- Stands a 400 A breaker upright in a switchgear drawer.
- Datum: the breaker's vertical centre line, in the plane of its back, at the drawer's floor.
- The breaker weighs about 4 kg, is 255 wide, and has four M5 fixings at 180 x 45 about a point 100.5 up. Its screws come from the front.
- Floor holes of 4.5 lie 45 either side, 14 behind the plane.
- A cross tie's rear face lies in the plane, with a 3.3 hole 354.5 up on the centre line.
- A turning spindle of 16 passes 20 to the right, 16.5 up.
- Live coated copper passes 142 to each side, and 30 behind the plane.
- A wire lead 8 thick must be tied just in front of the plane, 112.5 right and 202.5 up.
- As the drawer is withdrawn, the contacts pull the breaker rearward with 160 N.
- 1,600 a year.

The breaker's screws come from the front and live copper passes close behind, so loose nuts are unwelcome. The plate carries the threads itself. In 2 mm sheet M5 would hold 2.5 turns; collars drawn 1.9 rearward give 3.9/0.8 = 4.9 turns.

Galvanised sheet is cut on a punch-laser machine, which draws the collars in the same set-up, then tapped and bent once. The plate is 250 wide, inside the breaker's outline and 17 clear of the copper at the sides.

It rises 364.5 to the cross tie, where one screw holds it, and a 24 deep foot takes two screws through the floor. Held at both ends, it bends under the 160 N with 160 x 100.5 x 254/354.5 = 11,500 N mm, or about 70 MPa over its 250 width.

A 17 mm hole clears the spindle. Two 4 mm holes, 10 apart, take the tie for the wire lead.

The model, in build123d:

```python
"""Large mounting plate.

x runs to the right, y to the rear and z up. The brief's datum lies at x = 280, y = 260, z = 11.5.
"""

import math
from typing import NamedTuple
from build123d import *

SHEET, PLATE = 1.5, 2
M5 = 5
SMALL_CLEAR, SMALL_PILOT = 4.5, 3.3  # tapping screw 4.2, M4
HINGE_INSET, HINGE_TAIL_SCREW = 50, 5
HINGE_TAIL_SCREWS = (-9, 9)
SHAFT_X = 227
OFF, RESET = 90, 110  # of the handle from on; at reset it relatches a tripped breaker, and takes padlocks
DRAWER_MODULE = 200
TRAY_Z, TRAY_HEADROOM = 10, 20
FLOOR_Z = TRAY_Z + SHEET
SIDE_SCREW_Y = 394
SIDE_ROW = 50
TIE_SCREW_DROP = 14
FOOT = 24
FOOT_SCREW = 14
PLATE_INSET = 2.5
PLATE_DROP = 4
SPINDLE, SPINDLE_AT = 16, (300, 28)
BREAKER_X, BREAKER_FACE, PLATE_FEET = 280, 150, 90
BREAKER_THREAD = 5
COLLAR = 1.9
RACK_END_PLAY = 0.16
PINION_AT = (SHAFT_X - BREAKER_X, 26)
OVERTRAVEL = RESET / OFF  # 4.9 more at the small rack and 9.4 at the large, of which play takes 1.1 and 2
HOUSING_WALL = 2.75
OUT_X = 420
TAIL_GAP = 0.1
HEAVY_LEAF = 2.5
TRANSFORMER_WINDOW = (32, 12)
BAR_HOLE = 13.5
TIE_HOLE, TIE_BRIDGE = 4, 10
ALARM_TIE_INSET, ALARM_TIE_RISE = 15, 32


class Operator(NamedTuple):
    """A breaker's toggle and the rotary operator that works it, from the middle of the breaker's face."""

    toggle: tuple  # wide, across its knob, and across its stem
    pivot: float  # of the toggle
    arm: float  # from the pivot to the knob
    tip: float
    module: float
    teeth: int
    flat: float | None  # from the pinion's axis, where the toggle needs its room
    rack_span: tuple
    rack_wide: float  # round the toggle
    rack_window: tuple
    rack_teeth: range  # counted from the one under the pinion at on
    slot: tuple  # for the toggle in plate and housing: left, right, wide
    plate_wide: float
    lobe: tuple  # of the plate, under the pinion
    screw: int
    screws: tuple

    @property
    def pitch_radius(self):
        return self.module * self.teeth / 2

    @property
    def rack_line(self):
        return PINION_AT[1] - self.pitch_radius

    @property
    def travel(self):
        """Of the rack, from on to off."""
        return self.pitch_radius * math.radians(OFF)

    @property
    def gaps(self):
        return [PINION_AT[0] + self.travel / 2 + k * math.pi * self.module for k in self.rack_teeth]

    @property
    def channel(self):
        return (self.rack_span[0] - self.travel / 2 - RACK_END_PLAY, self.rack_span[1] + self.travel * (OVERTRAVEL - 0.5) + RACK_END_PLAY)

    @property
    def span(self):
        return (round(self.channel[0] - HOUSING_WALL), round(self.channel[1] + HOUSING_WALL))


class Size(NamedTuple):
    """What differs between the two sizes of drawer."""

    name: str
    high: float
    shaft_z: float
    lever: float  # from the shaft to the tip
    window: tuple  # x, height, wide, high
    flag_x: float
    finger_y: float
    case: tuple  # breaker: long, wide, deep
    pole: float
    terminal: float  # from the breaker's middle
    terminal_screw: float
    pad_depth: float  # under the breaker's face
    fixings: tuple
    link: tuple  # copper: wide, thick
    alarm_lead: float  # free length between its two ties
    leaf: float  # thickness of a jaw
    meter_tie_z: float
    meter_lead: tuple  # free lengths before and after its ties
    lug_hole: float  # for its cable's neutral and earth
    operator: Operator

    @property
    def plug_z(self):
        return self.shaft_z - PINION_AT[1]

    @property
    def top(self):
        return self.high - TRAY_HEADROOM

    @property
    def plate_y(self):
        return BREAKER_FACE + self.case[2]

    @property
    def well(self):
        """Round a breaker's terminal: long, wide."""
        return (0.11 * self.case[0], 0.7 * self.pole)

    @property
    def jaw_tail(self):
        """From a pole's middle to its link."""
        return self.leaf + TAIL_GAP / 2

    @property
    def transformer_x(self):
        return OUT_X + self.jaw_tail + TRANSFORMER_WINDOW[1] / 2

    @property
    def ramp_x(self):
        return self.flag_x + PLATE / 2

    @property
    def hinges(self):
        return (HINGE_INSET, self.high - HINGE_INSET)

    @property
    def hinge_screws(self):
        return [(-HINGE_TAIL_SCREW, z + along) for z in self.hinges for along in HINGE_TAIL_SCREWS]

    @property
    def locks(self):
        return range(DRAWER_MODULE // 2, self.high, DRAWER_MODULE)

    @property
    def rows(self):
        return range(SIDE_ROW, self.high, SIDE_ROW)

    @property
    def wall_screws(self):
        count = self.high // DRAWER_MODULE + 1
        return grid((SIDE_SCREW_Y, self.high / 2), (0, (self.high - 2 * SIDE_ROW) / (count - 1)), (1, count))

    @property
    def plate_feet(self):
        return grid((BREAKER_X, self.plate_y + FOOT_SCREW), (PLATE_FEET, 0), (self.high // DRAWER_MODULE, 1))

    @property
    def alarm_tie(self):
        return (BREAKER_X + self.case[0] / 2 - ALARM_TIE_INSET, self.plug_z + self.case[1] / 2 + ALARM_TIE_RISE)


LARGE_OPERATOR = Operator(
    toggle=(32, 18, 10), pivot=-60, arm=69, tip=32, module=1.5, teeth=36, flat=13.5,  # throw 42
    rack_span=(-98, 16), rack_wide=48, rack_window=(18.7, 36), rack_teeth=range(-13, 3), slot=(-36, 42, 36),
    plate_wide=80, lobe=((-18, 40), (-32, 60), (-74, 60)), screw=M5, screws=((-70, -33), (30, -33), (30, 33), (-8, 33)),
)
LARGE = Size("Large", 2 * DRAWER_MODULE, 138, 112, (300, 65, 34, 22), 281, -17.2, (255, 140, 110), 45, 113.5, 10, 73, ((-90, -22.5), (-90, 22.5), (90, -22.5), (90, 22.5)), (30, 6), 115, HEAVY_LEAF, 200, (195, 145), BAR_HOLE, LARGE_OPERATOR)


def outline(*corners):
    """A polygon; a corner's third number is its radius."""
    with BuildSketch(mode=Mode.PRIVATE) as sketch:
        Polygon(*[corner[:2] for corner in corners], align=None)
        for radius in {corner[2] for corner in corners if len(corner) == 3}:
            spots = [corner[:2] for corner in corners if corner[2:] == (radius,)]
            fillet([v for v in sketch.vertices() if any(math.dist((v.X, v.Y), spot) < 1e-4 for spot in spots)], radius)
    return sketch.sketch


def folded(path, thick, radius=None):
    """The section of a bent sheet. path follows one face from corner to corner, with the metal on its left."""
    radius = radius or thick
    ways = [(Vector(b) - Vector(a)).normalized() for a, b in zip(path, path[1:])]
    near, far = [], []
    for point, before, after in zip(path, ways[:1] + ways, ways + ways[-1:]):
        across = Vector(point) + Vector(0, 0, 1).cross(before + after) * (thick / (1 + before.dot(after)))
        turn = before.cross(after).Z
        radii = ((), ()) if abs(turn) < 1e-9 else ((radius + thick,), (radius,))[:: 1 if turn > 0 else -1]
        near.append((*point, *radii[0]))
        far.append((across.X, across.Y, *radii[1]))
    return outline(*near, *far[::-1])


def circles(spots, diameter):
    with BuildSketch(mode=Mode.PRIVATE) as sketch:
        with Locations(*spots):
            Circle(diameter / 2)
    return sketch.sketch


def grid(middle, pitch, count):
    return [(middle[0] + (i - (count[0] - 1) / 2) * pitch[0], middle[1] + (k - (count[1] - 1) / 2) * pitch[1]) for i in range(count[0]) for k in range(count[1])]


def pad(sketch, axis, start, end, mode=Mode.ADD):
    """Extrudes a sketch along an axis. Its coordinates are the other two, in the order x, y, z."""
    start, end = sorted((start, end))
    plane = {"x": Plane.YZ.offset(start), "y": Plane.XZ.offset(-end), "z": Plane.XY.offset(start)}[axis]
    return extrude(plane * sketch, amount=end - start, dir=plane.z_dir, mode=mode)


def cut(sketch, axis, start, end):
    pad(sketch, axis, start, end, Mode.SUBTRACT)


def mounting_plate(size):
    """Drawn collars carry the threads for the breaker."""
    half, fixings = size.case[0] / 2 - PLATE_INSET, [(BREAKER_X + x, size.plug_z + z) for x, z in size.fixings]
    front, back = size.plate_y, size.plate_y + PLATE
    pad(folded([(front, size.top - PLATE_DROP), (front, FLOOR_Z), (front + FOOT, FLOOR_Z)], PLATE), "x", BREAKER_X - half, BREAKER_X + half)
    pad(circles(fixings, BREAKER_THREAD + PLATE), "y", back, back + COLLAR)
    cut(circles(fixings, BREAKER_THREAD), "y", front, back + COLLAR)
    cut(circles([(BREAKER_X, size.top - TIE_SCREW_DROP)], SMALL_CLEAR), "y", front, back)
    cut(circles(grid(size.alarm_tie, (0, TIE_BRIDGE), (1, 2)), TIE_HOLE), "y", front, back)
    cut(circles(size.plate_feet, SMALL_PILOT), "z", FLOOR_Z, FLOOR_Z + PLATE)


with BuildPart() as plate:
    mounting_plate(LARGE)
    cut(circles([SPINDLE_AT], SPINDLE + 1), "y", LARGE.plate_y, LARGE.plate_y + PLATE)

result = plate.part
```
